- Floor of a small indoor toy robot; 100,000 a year.
- Datum, mm: x across, y backward from the wheel axle, z up from the ground.
- Body shell (its foot: x ±33.5, y −28 to 88; z 12 at the axle, rising to 13.3 at the front and 13.1 at the back), screwed from below: (±24, −14.3, 16.5), (±20, 82.8, 14).
- Gearbox lugs, screwed from above: (±18, −14, 20), (±20, 39.6, 17.5).
- The gearboxes' axle bosses, 7 across at y 0, z 23.5, pass through slots in the shell's sides, 7.4 wide and open at the foot; the floor fills these below the bosses. The wheels, 47 across, start at x ±35.
- Circuit board: underside z 25, holes (±24, 54.5), (±9, 81.9). Its battery socket hangs below it at (−18, 60.5) and needs 9 x 5.6.
- Speaker, 28 across, faces down; rim at (0, 18, 16.5).
- Battery, 14.5 x 52.5, lies along x at (0, 71.1, 15.8); changed from below.
- Two rollers, 18 x 6.5, at (±47, 70, 9), on loose 2 x 12 pins.
- Covers over them, 16 wide, y 25 to 84, stand on z 12; two toes on each, 1.6 x 1.1, 5 mm either side of the roller's middle, reach down to z 10 and bear on the pin; screws from below (y 33, z 43), (y 56, z 32).
- The shell brings 50 N down above the axle.
- Nothing below z 4.

Many seats at many heights, in one piece, point to injection-moulded ABS. I arrange them so that they open up or down.

The floor is 1.5 mm thick, mostly from z 10.5 to 12. The battery bay and the two roller tubs hang lowest, to z 5.5, which leaves 1.5 mm over the limit. Ribs 1.3 mm thick under the floor tie the tubs to each other and to the bay.

The front shell screws stand 6 mm from the gearbox posts, so load from the shell reaches the drive with little bending of the floor.

Roller pins drop into slots open at the top, 4 mm deep; the covers' toes fill the upper 2 mm and hold the pins down. The roller openings are 7.3 mm wide.

The bay is 56 x 21 mm with 1.4 mm walls and a hole in its roof for the socket. A fence parts the battery from its lead. The speaker sits on a raised ring over five sound slots, each 1.8 mm wide. Screws from below are sunk in wells.

CAD program (CadQuery, mm):

```python
"""Chassis."""

import math
import cadquery as cq

FRONT, REAR = -1, 1
LEFT, RIGHT = 1, -1
HANDS = (LEFT, RIGHT)
UP, DOWN = 1, -1
WALL = 1.5  # shells
DRAFT = 1  # outer walls, degrees
FINE_DRAFT = 0.7  # posts, ribs and bores, degrees
OVERRUN = 1.5  # half the floor's outline runs this far past y 0 before it is trimmed
PILOT_D, CLEAR_D, POST_D = 1.8, 2.4, 4.6
WELL_D, WELL_TUBE_D, WELL_FLOOR = 4.8, 7, 1.4  # the sunk seat of a screw
TORSO_TOP_ROWS = [(42, 37.8), (55, 37.4), (67, 35.7), (76, 33.4), (82, 29.8), (85.5, 24.5), (89, 16)]
TORSO_ROWS = {
    FRONT: [(6, 33, 26.7, 0.42), (12, 34, 28, 0.45), (26, 36.2, 30.3, 0.55),
            *[(*r, d, f) for r, d, f in zip(TORSO_TOP_ROWS, (31.2, 29.8, 26.4, 22.8, 19.6, 17, 13), (0.6, 0.6, 0.6, 0.6, 0.5, 0.45, 0.4))]],
    REAR: [(6, 38, 55, 1), (12, 38, 55, 1), (26, 38, 55, 1),
           *[(*r, d, f) for r, d, f in zip(TORSO_TOP_ROWS, (54.5, 51, 44.5, 36, 28, 22, 15), (1, 0.95, 0.85, 0.75, 0.6, 0.5, 0.4))]],
}
FLOOR_Z = 10.5
FLOOR_TOP = 12
APRON_Y, APRON_Z, APRON_TOP = -7.3, 13, 14.5  # ahead of the gearboxes the floor steps up behind the hem
FLANK_X = 33.5
CHASSIS_SCREWS = {FRONT: (24, -14.3, 16.5), REAR: (20, 82.8, 14)}
HOOD_FROM = 20
HOOD_Y = 88
HOOD_STEP = 0.5
HOOD_CORNER = 5
WHEEL_D = 47
AXLE_Z = WHEEL_D / 2
CASE_LUGS = [(18, -14, 20), (20, 39.6, 17.5)]
PIN_D = 2
AXLE_BOSS_D = 7
POD_X = 47
POD_W = 16
POD_WALL = 1.6
POD_BOTTOM_Z = 5.5
STRUT_Y = 24.8
ROLLER_Y = 70
ROLLER_D = 18
ROLLER_SLOT = 7.3
ROLLER_PIN_L = 12
TAIL_R = 13.8
POD_SCREWS, BRIDGE_Y = [(33, 43), (56, 32)], (27, 78)  # y, z of the posts' ends; the rear screw stands close to the roller, whose load lifts the cover
BRIDGE_RIB_T, BRIDGE_STUBS, BRIDGE_BEAM = 1.3, (60, 76), 41  # ribs under the floor that carry the tubs and their covers
MAIN_BOARD, MAIN_BOARD_Z = (54, 36), 25
TAIL_Y = HOOD_Y - WALL - 0.3 - MAIN_BOARD[1] / 2  # the middle of board and bay
MAIN_HOLES = [(hand * x, way * 13.7) for x, way in ((24, FRONT), (9, REAR)) for hand in HANDS]
BAY_W, BAY_L, BAY_Z, BAY_ROOF_Z, BAY_WALL, BAY_GAP = 56, 21, POD_BOTTOM_Z, 23, 1.4, 10
BAY_FRONT, BAY_BACK = TAIL_Y - BAY_L / 2, TAIL_Y + BAY_L / 2
DOOR_T, DOOR_PLAY, DOOR_LUG_OFF, DOOR_LUG_H, TONGUE_L = 1.4, 0.2, 3.8, 3.2, 2
DOOR_WASHER_T = 0.4
CELL_D = 14.5
CELL_Y, CELL_Z = BAY_BACK - CELL_D / 2 - 0.35, BAY_ROOF_Z - CELL_D / 2
FENCE_X, FENCE_L, FENCE_T = 5, 26, 1.4  # it parts the cell from the channel in which its lead lies
SPEAKER_Y = 18
SPEAKER_Z = 16.5
SPEAKER_POST_OFF = 18.8
SPEAKER_D = 28
SPEAKER_RIM_H = 1.1
SOUND_SLOT_W, SOUND_SLOT_PITCH, SOUND_SLOTS = 1.8, 3.6, (14, 20, 22, 20, 14)
CELL_SOCKET = (-18, -7.1)
CELL_SOCKET_WAY, PH_BODY_OFF = (9, 5.6), 0.55  # the cell's socket hangs through the bay's roof; a JST PH body stands this far off its pins


def slope(degrees):
    return math.tan(math.radians(degrees))


def both(half):
    """A whole outline from its right half, given from the bottom up."""
    return [*half, *[(-p[0], *p[1:]) for p in reversed(half)]]


def pair(point):
    """A point and its mirror image."""
    return [(hand * point[0], *point[1:]) for hand in HANDS]


def group(bodies):
    """Several bodies on one stack, to be joined or cut together."""
    return cq.Workplane().newObject([solid for body in bodies for solid in body.solids().vals()])


def block(xs, ys, zs):
    size = [abs(b - a) for a, b in (xs, ys, zs)]
    return cq.Workplane().box(*size, centered=False).translate((min(xs), min(ys), min(zs)))


def turned(profile, at):
    """A body of revolution from points (radius, distance below at)."""
    return cq.Workplane("XZ", origin=at).polyline([(r, -h) for r, h in profile]).close().revolve(360, (0, 0, 0), (0, 1, 0))


def post(at, length, d=POST_D):
    """A screw post from its end down toward the wall, with a lead-in to the pilot hole."""
    r, pilot = d / 2, PILOT_D / 2
    return turned([(pilot + 0.3, 0), (r - 0.2, 0), (r, 0.2), (r + length * slope(FINE_DRAFT), length), (pilot - length * slope(FINE_DRAFT), length), (pilot, 0.3)], at)


def well(at, length, socket=0.0):
    """The tube round a sunk screw, from the joint down toward the wall; its socket takes the end of the post."""
    r, seat = WELL_TUBE_D / 2, POST_D / 2 + 0.1
    mouth = [(seat, 0), (seat, 0.3 - socket), (seat + 0.3, -socket)] if socket else []
    return turned([(0, 0), *mouth, (r, -socket), (r + length * slope(FINE_DRAFT), length), (0, length)], at)


def well_bore(at, length):
    r, clear = WELL_D / 2, CLEAR_D / 2
    return turned([(0, -0.1), (clear, -0.1), (clear, WELL_FLOOR), (r, WELL_FLOOR), (r + length * slope(FINE_DRAFT), length), (0, length)], at)


def rib(at, width, height, length, way=UP):
    """A drafted bar from its end toward the wall."""
    more = 2 * length * slope(FINE_DRAFT)
    return (
        cq.Workplane(cq.Plane(at, (1, 0, 0), (0, 0, way)))
        .rect(width, height)
        .workplane(offset=length)
        .rect(width + more, height + more)
        .loft(ruled=True)
    )


def cushion(face, height, edge=0.0, lean=DRAFT):
    """A face raised with draft, its top edge rounded."""
    part = face.extrude(height, taper=lean)
    return part.faces(">Z").edges().fillet(edge) if edge else part


def plate(width, height, r, at=(0, 0)):
    return cq.Workplane("XY", origin=(*at, 0)).placeSketch(cq.Sketch().rect(width, height).vertices().fillet(r))


def slot(y, run, width):
    """A slot along y, from the middle of one end."""
    return cq.Workplane("XY", origin=(0, y + run / 2, 0)).slot2D(run + width, width, 90)


def hood_plan(inset, height):
    """The floor in the tail's hood; its sides stand just inside the flanks."""
    half, end = FLANK_X - HOOD_STEP - inset, HOOD_Y - inset
    return (
        cq.Workplane("XY", origin=(0, 0, FLOOR_Z))
        .polyline(both([(half - HOOD_FROM * slope(DRAFT), HOOD_FROM), (half - end * slope(DRAFT), end)]))
        .close()
        .extrude(height)
        .edges("|Z and >Y")
        .fillet(HOOD_CORNER - inset)
    )


def floor_half(side, grow, flank, height):
    """Half the floor, under a curve whose ends lean in for draft."""
    (_, half, depth, full), lean = TORSO_ROWS[side][1], slope(DRAFT)
    half, depth = half + grow, depth + grow + OVERRUN
    rise = (0.62 + 0.38 * full) * depth
    crest, shoulder = (32 * depth - 10 * rise) / 20, half - lean * rise
    points = both([(x, side * (out - OVERRUN)) for x, out in ((half, 0), (shoulder, rise), (shoulder * (0.55 + 0.44 * full), crest))])
    base = cq.Workplane("XY", origin=(0, 0, FLOOR_Z))
    trim = base.polyline(both([(flank, 0), (flank - 60 * lean, side * 60)])).close().extrude(height)
    return (
        cq.Workplane("XY", origin=(0, 0, FLOOR_Z))
        .moveTo(*points[0])
        .bezier(points[1:], includeCurrent=True)
        .close()
        .extrude(height)
        .intersect(trim)
    )


def tub(x, inset=0.0):
    """The tub under a roller's cover; with an inset, the room in it."""
    length, height = ROLLER_Y + TAIL_R - STRUT_Y, FLOOR_TOP - POD_BOTTOM_Z
    face = plate(POD_W - 2 * inset, length - 2 * inset, 2.6 - inset, (x, STRUT_Y + length / 2))
    return cushion(face, height - inset, 2.2 - inset).mirror("XY").translate((0, 0, FLOOR_TOP))


def door_recess(at):
    """The pocket for a battery door's screw lug; at lies on the outer face, on the screw's axis."""
    return cushion(slot(0, DOOR_LUG_OFF + 1, WELL_TUBE_D + 2 * DOOR_PLAY), DOOR_LUG_H + DOOR_WASHER_T).translate(at)


def door_post(at):
    """The post that takes the door's screw, tied to the bay's wall behind it."""
    (x, y, z), length = at, 5.5
    top = z + DOOR_LUG_H + 6.2
    return [post((x, y, top), length), rib((x, y + POST_D / 2 - 0.1, top - 0.2), 3.2, 1.4, length - 0.2, DOWN)]


def bay_outline(grow=0.0):
    return plate(BAY_W + 2 * grow, BAY_L + 2 * grow, 0.5 + grow, (0, TAIL_Y))


def cell_bay(grow=0.0):
    return cushion(bay_outline(grow), BAY_ROOF_Z - BAY_Z + grow, lean=FINE_DRAFT).translate((0, 0, BAY_Z))


def bay_ways():
    """The gap in the bay's back wall for the door's tongue, and the hole in its roof for the cell's socket."""
    return [rib((0, BAY_BACK + 0.3, BAY_Z + DOOR_T + 0.1), BAY_GAP, 3.4, MAIN_BOARD_Z - BAY_Z),
            rib((CELL_SOCKET[0], TAIL_Y + CELL_SOCKET[1] - PH_BODY_OFF, BAY_ROOF_Z - 0.5), *CELL_SOCKET_WAY, 2 * BAY_WALL)]


def speaker_seat():
    """A ring that lifts the speaker off the floor, four nibs round its rim, and the clamp's posts."""
    rim, drop, at = SPEAKER_D / 2, SPEAKER_Z - FLOOR_TOP + 0.3, (0, SPEAKER_Y, SPEAKER_Z)
    nib = rib((rim + 0.75, 0, SPEAKER_RIM_H - 0.2), 1.2, 3, drop + SPEAKER_RIM_H - 0.2, DOWN)
    return [turned([(rim - 1.2, 0), (rim + 0.3, 0), (rim + 0.4, drop), (rim - 1.3, drop)], at),
            *[nib.rotate((0, 0, 0), (0, 0, 1), 45 + 90 * k).translate(at) for k in range(4)],
            *[post((0, SPEAKER_Y + way * SPEAKER_POST_OFF, SPEAKER_Z + SPEAKER_RIM_H), drop + SPEAKER_RIM_H) for way in (FRONT, REAR)]]


DOOR_SCREW = (0, BAY_FRONT - DOOR_LUG_OFF, BAY_Z)
CHASSIS_WELLS = [at for side in (FRONT, REAR) for at in pair(CHASSIS_SCREWS[side])]
POD_WELLS = [(hand * POD_X, *at) for hand in HANDS for at in POD_SCREWS]

floor = FLOOR_TOP - FLOOR_Z
chassis = (
    floor_half(FRONT, -WALL - 0.3, FLANK_X - WALL - 0.2, APRON_TOP - FLOOR_Z)
    .cut(block((-40, 40), (APRON_Y, 5), (FLOOR_TOP, APRON_TOP)))
    .cut(block((-40, 40), (-40, APRON_Y - floor), (FLOOR_Z, APRON_Z)))
    .union(floor_half(REAR, -0.2, FLANK_X - 0.2, floor))
    .union(hood_plan(0.2, floor))
    .union(block((-POD_X + POD_W / 2 - 1, POD_X - POD_W / 2 + 1), BRIDGE_Y, (FLOOR_Z, FLOOR_TOP)))
)
foot, end, root = POD_BOTTOM_Z + 0.5, POD_X - POD_W / 2 + 2.2, BAY_W / 2 + 0.8
chassis = chassis.union(rib((0, BRIDGE_BEAM, foot), 2 * end, BRIDGE_RIB_T, FLOOR_Z - foot + 0.5))
chassis = chassis.union(group([rib((hand * (root + end) / 2, y, foot), end - root, BRIDGE_RIB_T, FLOOR_Z - foot + 0.5) for hand in HANDS for y in BRIDGE_STUBS]))

# tubs with seats for the rollers' pins
chassis = chassis.union(group([tub(hand * POD_X) for hand in HANDS]))
chassis = chassis.cut(group([tub(hand * POD_X, POD_WALL - 0.2) for hand in HANDS]))
chassis = chassis.union(group([rib((hand * POD_X + way * (ROLLER_SLOT / 2 + 1.7), ROLLER_Y, FLOOR_TOP), 3.2, PIN_D + 3, FLOOR_TOP - POD_BOTTOM_Z - 1.2, DOWN) for hand in HANDS for way in (1, -1)]))
for hand in HANDS:
    pin_seat = (
        cq.Workplane("YZ", origin=(hand * POD_X - ROLLER_PIN_L / 2 - 0.2, ROLLER_Y, ROLLER_D * 3 / 4))
        .slot2D(ROLLER_D / 2 + PIN_D + 0.05, PIN_D + 0.05, 90)
        .extrude(ROLLER_PIN_L + 0.4)
    )
    roller_way = plate(ROLLER_SLOT, ROLLER_D + 1, 0.5, (hand * POD_X, ROLLER_Y)).extrude(3).translate((0, 0, POD_BOTTOM_Z - 1))
    chassis = chassis.cut(pin_seat).cut(roller_way)

# cell bay, which hangs as low as the tubs, and the door's seat
skirts = [
    bay_outline(BAY_WALL + 0.1),
    slot(DOOR_SCREW[1], DOOR_LUG_OFF, WELL_TUBE_D + 2 * DOOR_PLAY + 2 * BAY_WALL),
    plate(BAY_GAP + 2 * BAY_WALL, 2 * (TONGUE_L + BAY_WALL), 1, (0, BAY_BACK)),
]
chassis = chassis.union(cell_bay(BAY_WALL))
for face in skirts:
    chassis = chassis.union(cushion(face, FLOOR_TOP - BAY_Z, lean=FINE_DRAFT).mirror("XY").translate((0, 0, FLOOR_TOP)))
for room in [cell_bay(), door_recess(DOOR_SCREW), *bay_ways()]:
    chassis = chassis.cut(room)
chassis = chassis.union(group(door_post(DOOR_SCREW)))
chassis = chassis.cut(cq.Workplane("XY", origin=DOOR_SCREW).circle(PILOT_D / 2).extrude(BAY_ROOF_Z - BAY_Z))
chassis = chassis.union(group([rib((hand * (BAY_W / 2 - 0.4), CELL_Y, BAY_Z + DOOR_T), 1.6, 1.2, BAY_ROOF_Z - BAY_Z - 1) for hand in HANDS]))  # door ledges, which also centre the cell
chassis = chassis.union(rib((FENCE_X, CELL_Y - (CELL_D + FENCE_T) / 2 - 0.2, CELL_Z - 2), FENCE_L, FENCE_T, CELL_D / 2 + 2.5))

# speaker seat and sound slots
chassis = chassis.union(group(speaker_seat()))
chassis = chassis.cut(group([
    cq.Workplane("XY", origin=(0, SPEAKER_Y + (k - 2) * SOUND_SLOT_PITCH, FLOOR_Z)).slot2D(length, SOUND_SLOT_W).extrude(floor)
    for k, length in enumerate(SOUND_SLOTS)
]))

# posts, screw wells, and the tabs under the axle bosses
chassis = chassis.union(group([post(at, lug[2] - foot + 0.3) for lug, foot in zip(CASE_LUGS, (APRON_TOP, FLOOR_TOP)) for at in pair(lug)]))
chassis = chassis.union(group([post((x, TAIL_Y + y, MAIN_BOARD_Z), MAIN_BOARD_Z - FLOOR_TOP + 0.3) for x, y in MAIN_HOLES]))
chassis = chassis.union(group([well(at, CHASSIS_SCREWS[REAR][2] - FLOOR_TOP + 0.5) for at in CHASSIS_WELLS] + [well(at, at[2] - POD_BOTTOM_Z - 1, socket=1) for at in POD_WELLS]))
chassis = chassis.cut(group([well_bore(at, 40) for at in CHASSIS_WELLS + POD_WELLS]))
tab_top = AXLE_Z - AXLE_BOSS_D / 2 - 0.1
chassis = chassis.union(group([rib((hand * (FLANK_X - 1.1), 0, tab_top), 1.3, AXLE_BOSS_D - 0.1, tab_top - FLOOR_Z, DOWN) for hand in HANDS]))

result = chassis
```
